In a robot vacuum a removable dust box stands against a fixed air duct, and the joint between them must not leak. Datum: the centre of the duct's port, on the duct's face.

- The port is 100 mm wide and 18 high, with 4 mm corners. The box has a matching one.
- The flat face round it reaches 60 mm to each side and 18 mm above the centre.
- Duct and box are parallel, 4.0 mm apart, and lean 4 degrees from upright. The box lifts straight up, and the gap widens by 0.07 mm per millimetre of lift.
- The part stays on the duct when the box is taken out, about once a day.
- Suction is about 2 kPa. The air carries dust and grit.
- 10,000 a year.

A soft face seal is enough for 2 kPa, and it must forgive a box that never lands in quite the same place. I cut a flat frame from 6 mm foam and bond it to the duct. In the 4.0 mm gap it is squeezed by a third.

The frame measures 113 x 31 mm outside and has an opening of 101 x 19. That leaves a band 6 mm wide all round, as wide as the foam is thick, so it stands firm where the box's flat face slides down against it. The edge of the box's port is another matter, as shown below. The opening stands back half a millimetre from the port on each side, out of the grit's way. The outside stays on the flat face with 2.5 mm to spare at the top.

The foam is free after 2 / 0.07 = 29 mm of lift, so the box rubs it only over that stretch. A plain outline needs nothing more than a steel-rule die.

As drawn, the edges of the box's port are square and can fold or tear the upper band. On its way down the box's port passes that band and lets it spring out. With 15.5 - 9 = 6.5 mm left to go, the gap is 4.0 + 6.5 x 0.07 = 4.5 mm, so a square upper edge would come down on foam that stands 1.5 mm into the port, about once a day. On the way out the port's lower edge meets the same band from below. After 9 + 9.5 = 18.5 mm of lift the gap is 4.0 + 18.5 x 0.07 = 5.3 mm, so a square edge there would hook under foam that stands 0.7 mm into the port and could peel it off the duct.

I therefore ask the dust box's designer to bevel the port's edge before the gasket is made: on the outside, 2 mm at 45 degrees, for which the box's 3 mm wall has room. The bevel runs all round, since the port's rounded corners pass over the band too. It goes deeper than the foam stands out, so that it presses the foam back instead of catching it. Above and below, it ends 9 + 2 = 11 mm from the centre, which leaves 15.5 - 11 = 4.5 mm of each band under the flat face to seal, and as much at the sides.

CAD program (FreeCAD, mm):

```python
"""Duct gasket."""

import FreeCAD as App
import Part
from FreeCAD import Vector

PORT = (100, 78, 96)  # into the dust box: width, from and to height


def block(x0, x1, y0, y1, radius, thickness):
    """A plate with rounded corners, standing on z = 0."""
    plate = Part.makeBox(x1 - x0, y1 - y0, thickness, Vector(x0, y0, 0))
    corners = [e for e in plate.Edges if e.BoundBox.ZLength > thickness / 2]
    return plate.makeFillet(radius, corners)


width, height = PORT[0] / 2, (PORT[2] - PORT[1]) / 2

# Outline, opening and free thickness of the die-cut gasket; as fitted it is squeezed by 25 to 35%.
thickness = 6
outer = block(-width - 6.5, width + 6.5, -height - 6.5, height + 6.5, 8, thickness)
inner = block(-width - 0.5, width + 0.5, -height - 0.5, height + 0.5, 4, thickness)

result = outer.cut(inner)
Part.show(result)
```
